In a robot arm's elbow, this part holds reducer and motor and joins them to the upper arm at a right angle. Datum: centre of its output end, z along the joint's axis, y toward the upper arm, mm.

- The drive enters from z = 0. It is 90 across up to its seat at z = 30.5 and 76 across beyond.
- Twelve M3 screws on an 84 circle, half a pitch from −y, reach 6 past the seat; a 3 mm dowel stands at −y.
- A round board, 76 across, enters from the back. Three cables, up to 2.4 thick, run from it through the branch into the upper arm.
- The upper arm's 88 spigot enters along y at z = 52, from y = 60 to 50. It has eight radial M3 threads at y = 55.25, half a pitch from a 3 mm pin on its +z side. A band 9.5 wide and 1 thick covers the screws, flush at 98.
- A sealed cap, 101 across its bead, sits on a plane that crosses the axis at z = 83 and rises 20° toward +y; four M3 screws on an 85 circle, at 45° to y.
- Peak torque 107 N m. 200 a year.

Two crossing barrels with a wide room inside suit a cored casting. Milled from solid, the part would start as a block of 2.9 kg and become mostly chips. At 200 a year a sand pattern is affordable and a pressure die is not. A356 casts well, and seats, sockets and lip are milled afterwards.

The 98 mm barrel leaves 4 mm of wall round the 90 mm drive. An 8 mm ledge behind the seat takes the twelve M3 threads. Its opening is 77.5 mm, so motor and board both pass with 0.75 mm all round. Between ledge and lip the room widens to 90 mm to save weight.

The joint's torque bends the branch. Under the band the branch is 96 mm outside and 88 inside, so 107 N m gives about 5 MPa, screw holes allowed for. A 2.5 mm fillet blends the crotch. The slanted lip is 8 mm thick for the cap's threads.

The part in build123d (millimetres):

```python
"""Elbow housing."""

import math
from dataclasses import dataclass
from build123d import *

EDGE = 0.5  # lead-in chamfer of turned edges
PRESS = 0.02  # off the reamed hole, at dowels
CLEAR = {2.5: 2.9, 3: 3.4, 4: 4.5, 5: 5.5, 6: 6.6, 8: 9}  # ISO 273 clearance holes
SUNK_HEAD = 2.24  # ISO 10642, in diameters
LENGTHS = (6, 8, 10, 12, 16, 20, 25, 30, 35, 40, 45, 50)
SEAM = 0.5
BAND_T = 1
SINK = 0.3
SEAM_SCREWS = 8
RIM_SLOPE = 20
CROTCH_R = 2.5
LIP_T = 8
PILOT = 2
PIN = 3
SHOULDER = 2
WAVE_SPRING = 1.5
BRAKE_FLANGE = 3
READER_T = 2
BEARING_LIP = 1.5
BRAKE_PILOT = 1.5
RING_GAP = 0.5
GUIDE_RIM = 1.5
TIE = (2.5, 1)


@dataclass(frozen=True)
class Socket:
    """A keyed board socket with its plug in it, at catalogue sizes."""

    name: str
    sold_as: str
    header: tuple  # width, depth, height
    legs: tuple  # behind the header: width, depth
    plug: tuple  # width, length outside the header, height
    level: float  # of the cores, over the board
    pitch: float = 0  # between two cores that leave singly
    latch: float = 0  # height of one that stands over the plug
    holes: tuple = ()  # in the board, by rows: how far behind the header's mouth, diameter, count, pitch

    passage = property(lambda k: math.ceil(2 * math.hypot(k.plug[0], k.plug[2]) + 0.1) / 2)  # the hole that its plug goes through


XT30 = Socket("Arm power socket", "AMASS XT30PW-M socket with XT30U-F plug, 2 poles, 15 A, 30 A peak", (13.4, 9.1, 5.2), (8.5, 5.8), (10.2, 10, 5.2), 2.6, 5,
              holes=((13.1, 1.9, 2, 5), (3.1, 1, 2, 11)))
MR30 = Socket("Arm motor socket", "AMASS MR30PW-M socket with MR30-F plug, 3 poles, 15 A, 30 A peak", (15.5, 9.1, 5.2), (10, 5.7), (12.8, 10, 5.2), 2.6,
              holes=((13.2, 1.9, 3, 3.5), (3.2, 1, 2, 13)))
ZE_4 = Socket("Signal socket", "JST socket SM04B-ZESS-TB with latching plug ZER-04V-S, 4 poles, 2 A", (10.6, 7.5, 5.8), (5.3, 2), (7.5, 2.5, 5), 3)
GH_2 = Socket("Brake socket", "JST socket SM02B-GHS-TB with latching plug GHR-02V-S, 2 poles, 1 A", (5.8, 4.1, 4.3), (1.9, 1.1), (3.8, 2.2, 4.2), 2)
SH_2 = Socket("Thermistor socket", "JST socket SM02B-SRSS-TB with plug SHR-02V-S, 2 poles, 1 A", (4, 4.3, 3), (1.6, 1.1), (3, 2, 2.8), 1.5)
THICK = (2.4, 2.4, 2)
BEND = 3.1  # radius of a cable's bends, in diameters


@dataclass(frozen=True)
class Deck:
    """A round board with a flat, and the guide in its middle hole."""

    name: str
    screw: float
    post_r: float
    post_angles: tuple
    board_d: float
    board_hole: float
    board_flat: float
    guide_bore: float
    saddle: float  # the way that the bus leaves the middle hole
    cores: tuple
    sockets: dict  # by use: kind, and x, y and heading of the cable where it leaves the plug

    posts = property(lambda k: circle(2 * k.post_r, k.post_angles))
    lane = property(lambda k: k.cores[0] + 0.2)  # the cores lie side by side on the saddle
    saddle_w = property(lambda k: 3 * k.lane + 0.6)
    tie_r = property(lambda k: k.board_hole / 2 + GUIDE_RIM + TIE[0] / 2 + 0.25)


@dataclass(frozen=True)
class Stack(Deck):
    """Brake, encoder reader and driver board at the back of a joint. The bus goes down past the board's flat into the branch."""

    post_l: float
    brake_d: float
    encoder_d: tuple  # output ring, motor ring
    lead: float  # thickness of the motor's flat lead

    lead_r = property(lambda k: k.post_r - 1)
    leads = property(lambda k: {"motor": k.lead, "thermistor": 1, "brake": 1})

    def rise(k, use):
        """Where a lead comes up round the board's edge, in line with its plug."""
        _, x, y, way = k.sockets[use]
        at, ahead = Vector(x, y), polar(1, way)
        return at + ahead * (math.sqrt(at.dot(ahead) ** 2 + (k.board_d / 2 + (BEND - 0.1) * min(k.leads[use], 1.45)) ** 2 - at.length**2) - at.dot(ahead))

    def lead_angle(k, use):
        return round(math.degrees(math.atan2(k.rise(use).Y, k.rise(use).X)))

    def plug_holes(k, z):
        """Place and size of the holes in the motor cup that the stator's two plugs pass."""
        sizes = {use: k.sockets[use][0].passage for use in ("motor", "thermistor")}
        return [(Pos(polar(min(k.lead_r, k.post_r + 3 - d / 2 - (k.screw < 3)), k.lead_angle(use), z)), d) for use, d in sizes.items()]


POST_ANGLES = (30, 150, 270)
ARM_STACK = Stack("Arm", 3, 33, POST_ANGLES, 76, 22, 29, 18, 180, THICK, post_l=22, brake_d=58, encoder_d=(38, 52), lead=2.2, sockets={
    "shaft power": (XT30, -15.5, -19.9, 180), "shaft signal": (ZE_4, -24.5, 0, 0), "branch power": (XT30, -6.6, 25.7, 50), "branch signal": (ZE_4, 10, 26, 100),
    "motor": (MR30, 21.5, -12, 258), "thermistor": (SH_2, -16, -34, 245), "brake": (GH_2, -32, -20, 212)})


@dataclass(frozen=True)
class Size:
    """One size of joint. z runs from the output seam to the cap, and the branch points to +y."""

    name: str
    d: float  # barrel
    reach: float  # seam to the branch's axis
    branch: float
    rim: float  # middle of the slanted opening, above the branch's axis
    crown: float  # top of the cap, likewise
    crown_slope: float
    crown_r: float
    cap_screw: float
    cap_circle: float
    cap_angles: tuple
    band: float
    wall: float
    ledge: float
    screw: float
    bolts: tuple  # in the reducer's flange, in its circular spline
    dowel_angle: float
    past_tip: float  # a radial screw's blind hole goes so far past its tip
    spigot: float
    gear: tuple  # outside, its bolt circle, circular spline, its bolt circle, pitch circle
    gear_l: tuple  # circular spline, bearing, hat flange
    flanges: tuple  # front plate, motor cup
    bearing: tuple  # bore, outside, width
    seal: tuple  # outside, width
    nose_seal: tuple  # bore, outside, width
    tail_bearing: tuple  # bore, outside, width; the cable tube runs in it
    hub: tuple  # across the flats, over the corners, seat of the encoder ring
    stator: tuple  # outside, bore, stack, end winding
    rotor_bore: float
    cup_d: float
    shaft_bore: float
    tube_bore: float
    stack: Stack
    bus_y: float  # where the bus meets the branch's axis
    o_rings: tuple  # bore and cord, on the circular spline and on the flexspline's rim
    torque: tuple  # motor, brake, joint rated, joint peak, N m

    r = property(lambda s: s.d / 2)
    spigot_end = property(lambda s: -SEAM - s.band - EDGE)
    screw_z = property(lambda s: -SEAM - s.band / 2)
    opening = property(lambda s: s.cup_d + 1.5)
    spline_z = property(lambda s: -SEAM - PILOT)
    ring_z = property(lambda s: s.spline_z + s.gear_l[0] + 0.5)
    hat_z = property(lambda s: s.ring_z + s.gear_l[1])
    plate_z = property(lambda s: s.hat_z + s.gear_l[2])
    cup_z = property(lambda s: s.plate_z + s.flanges[0])
    seat_z = property(lambda s: s.cup_z + s.flanges[1])
    front_z = property(lambda s: s.plate_z + 1 + WAVE_SPRING)
    stator_z = property(lambda s: s.front_z + s.bearing[2] + 0.5 + s.stator[3])
    wall_z = property(lambda s: s.stator_z + s.stator[2] + s.stator[3] + 1.5)  # the motor cup's floor
    rear_z = property(lambda s: s.wall_z + BEARING_LIP)
    hub_z = property(lambda s: s.rear_z + s.bearing[2])
    brake_z = property(lambda s: s.hub_z + BRAKE_PILOT)
    disc_z = property(lambda s: s.brake_z + BRAKE_FLANGE)
    board_z = property(lambda s: s.brake_z + BRAKE_FLANGE + s.stack.post_l)
    encoder_z = property(lambda s: s.board_z - 10)
    tail_z = property(lambda s: s.encoder_z + 1 - s.tail_bearing[2])
    track_z = property(lambda s: s.board_z - READER_T - RING_GAP)  # the magnet tracks of both rings
    tube_start = property(lambda s: s.spigot_end + 1)
    tube_end = property(lambda s: s.board_z - 1.5)
    hat_d = property(lambda s: s.gear[1] - 12)  # bore of the flexspline's rim
    seat_d = property(lambda s: s.bearing[0] - 1)  # both ends of the rotor shaft
    flat = property(lambda s: s.seat_d / 2 - 0.4)
    angles = property(lambda s: spaced(SEAM_SCREWS))
    gear_angles = property(lambda s: spaced(s.bolts[0]))
    output_angles = property(lambda s: spaced(s.bolts[1], s.angles[0]))
    tube_d = property(lambda s: s.tail_bearing[0])


MIDDLE = Size("Elbow", d=98, reach=52, branch=60, rim=31, crown=53, crown_slope=8, crown_r=6.5, cap_screw=3, cap_circle=85, cap_angles=(45, 135, 225, 315), band=9.5,
              wall=4, ledge=8, screw=3, bolts=(12, 16), dowel_angle=90, past_tip=3, spigot=88, gear=(90, 84, 70, 62, 51), gear_l=(8.5, 15, 2.5), flanges=(3.5, 3), bearing=(25, 37, 7), seal=(33, 4),
              stator=(70, 51, 10, 5), rotor_bore=40, cup_d=76, shaft_bore=18, tube_bore=13, nose_seal=(22, 28, 4), tail_bearing=(15, 21, 4), hub=(28, 31.5, 26), stack=ARM_STACK,
              bus_y=50, o_rings=((53, 1.5), (75, 1.5)), torque=(0.75, 1.2, 49, 107))
UP = (Align.CENTER, Align.CENTER, Align.MIN)
DOWN = (Align.CENTER, Align.CENTER, Align.MAX)


def polar(r, angle, z=0):
    return Vector(r * math.cos(math.radians(angle)), r * math.sin(math.radians(angle)), z)


def tan(angle):
    return math.tan(math.radians(angle))


def circle(d, angles, z=0):
    """Places on a bolt circle."""
    return [Pos(polar(d / 2, a, z)) for a in angles]


def spaced(count, start=270):
    """Even angles, the first half a pitch past the start."""
    return [start + (k + 0.5) * 360 / count for k in range(count)]


def radial(r, angles, z=0):
    """Places on a cylinder, their z pointing outward."""
    return [Plane(polar(r, a, z), x_dir=(0, 0, -1), z_dir=polar(1, a)).location for a in angles]


def under(places):
    """The same places, their z pointing the other way."""
    return [p * Rot(180, 0, 0) for p in places]


def standard(length):
    return next(n for n in LENGTHS if n >= length)


def half_section(*points, edge=EDGE):
    """The section of a turned piece from (diameter, z) pairs, with its square outer corners broken."""
    ring = [Vector(d / 2, z) for d, z in points]
    if sum(a.cross(b).Z for a, b in zip(ring, ring[1:] + ring[:1])) < 0:
        ring.reverse()
    outline = []
    for before, p, after in zip(ring[-1:] + ring, ring, ring[1:] + ring[:1]):
        a, b = before - p, after - p
        size = min(edge, a.length / 3, b.length / 3)
        square = size and p.X > 0 and b.normalized().cross(a.normalized()).Z > 0.99
        outline += [p + a.normalized() * size, p + b.normalized() * size] if square else [p]
    with BuildSketch(Plane.XZ) as section:
        Polygon(*outline, align=None)
    return section.sketch


def ring(inner, outer, z, length, edge=0):
    with BuildPart() as part:
        revolve(half_section((inner, z), (outer, z), (outer, z + length), (inner, z + length), edge=edge), Axis.Z)
    return part.part


def bore(places, d, depth):
    """Holes down from each place, in the piece that is being built."""
    with Locations(*places):
        Cylinder(d / 2, depth, align=DOWN, mode=Mode.SUBTRACT)


def sunk_bore(places, m, depth):
    """Clearance holes with a countersink for ISO 10642; the head's top lies at each place."""
    with Locations(*places):
        Cylinder(CLEAR[m] / 2, depth, align=DOWN, mode=Mode.SUBTRACT)
        with Locations((0, 0, 1)):
            Cone(0, SUNK_HEAD * m / 2 + 1, SUNK_HEAD * m / 2 + 1, align=DOWN, mode=Mode.SUBTRACT)


def socket_place(s, branch=None):
    """The seam at the end of a housing's branch; z points out of the branch."""
    return Plane((0, (branch or s.branch) + SEAM, s.reach), x_dir=(1, 0, 0), z_dir=(0, 1, 0)).location


def rim_plane(s, lift=0):
    return Plane((0, 0, s.reach + s.rim + lift), x_dir=(1, 0, 0), z_dir=(0, -tan(RIM_SLOPE), 1))


def cut_socket(s, at=Location()):
    """Takes a spigot: bore, lead-in, seat for the band, radial screws and the slot of the clocking pin."""
    add(at * revolve(half_section((0, s.spigot_end), (s.spigot, s.spigot_end), (s.spigot, -SEAM - EDGE), (s.spigot + 2 * EDGE, -SEAM), (0, -SEAM), edge=0), Axis.Z, mode=Mode.PRIVATE), mode=Mode.SUBTRACT)
    add(at * ring(s.d - 2 * BAND_T, s.d + 16, -SEAM - s.band, s.band + 1), mode=Mode.SUBTRACT)
    sunk_bore([at * p for p in radial(s.r - BAND_T - SINK, s.angles, s.screw_z)], s.screw, s.r - s.spigot / 2)
    with Locations(at * Pos(0, -s.spigot / 2 - 2, s.screw_z - PIN / 2 - 0.5)):
        Box(PIN + 0.1, 10, s.band, align=UP, mode=Mode.SUBTRACT)


def housing_body(s, branch, low, high):
    """Barrel and branch, blended at the crotch."""
    with BuildPart() as body:
        with Locations((0, 0, low)):
            Cylinder(s.r, high - low, align=UP, rotation=(0, 0, -90))
        with Locations(Plane((0, 0, s.reach), x_dir=(0, 0, 1), z_dir=(0, 1, 0))):
            Cylinder(s.r - 0.4, branch, align=UP)
        fillet(body.edges().filter_by(GeomType.BSPLINE), CROTCH_R)
    return body.part


def housing_room(s, branch, stock=0, run_out=0):
    """The cored room: the way through the ledge and the lip, the relief between them, and the passage from the branch."""
    back = s.seat_z + s.ledge
    with BuildPart() as relief:
        with Locations((0, 0, back)):
            Cylinder(s.r - s.wall, s.d, align=UP, rotation=(0, 0, -90))
        split(bisect_by=rim_plane(s, -LIP_T), keep=Keep.BOTTOM)
        fillet(relief.edges().filter_by(GeomType.LINE, reverse=True), 2)
    with BuildPart() as passage:
        with Locations(Plane((0, 0, s.reach), x_dir=(0, 0, 1), z_dir=(0, 1, 0))):
            Cylinder(s.spigot / 2 - SHOULDER - 0.5, branch + run_out, align=UP)
        Cylinder(s.r - 0.2, back + 2.5, align=UP, rotation=(0, 0, -90), mode=Mode.SUBTRACT)
    with BuildPart() as room:
        gear, opening, top = s.gear[0] - 2 * stock, s.opening - 2 * stock, s.reach + s.rim + s.r * tan(RIM_SLOPE) + 1 + run_out
        lead_in = [(gear, -run_out)] if stock else [(gear + 2 * EDGE, 0), (gear, EDGE)]
        revolve(half_section((0, -run_out), *lead_in, (gear, s.seat_z - stock), (opening, s.seat_z - stock), (opening, top), (0, top), edge=0), Axis.Z)
        add([relief.part, passage.part])
    return room.part


def cap_screws(s):
    """(place on the housing's lip, height of the head's seat, length) for each screw of a cap."""
    for a in s.cap_angles:
        p = polar(s.cap_circle / 2, a)
        lip, seat = s.reach + s.rim + p.Y * tan(RIM_SLOPE), s.reach + s.crown + p.Y * tan(s.crown_slope) - s.crown_r - 1
        yield Vector(p.X, p.Y, lip), seat, standard(seat - lip + 2.2 * s.cap_screw)


s = MIDDLE
branch = MIDDLE.branch

with BuildPart() as part:
    add(housing_body(s, branch, 0, s.reach + s.d))
    split(bisect_by=rim_plane(s), keep=Keep.BOTTOM)
    add(housing_room(s, branch), mode=Mode.SUBTRACT)
    cut_socket(s, socket_place(s, branch))
    bore(under(circle(s.gear[1], s.gear_angles, s.seat_z)), s.screw, s.ledge + 4)  # gear screws
    bore(under(circle(s.gear[1], [270], s.seat_z)), PIN - PRESS, s.ledge + 4)
    for lip, _, _ in cap_screws(s):
        bore([Pos(lip + (0, 0, 2))], CLEAR[s.cap_screw] + 0.1, 3)  # a flat start for the drill
        bore([Pos(lip)], s.cap_screw, LIP_T + 6)

result = part.part
```
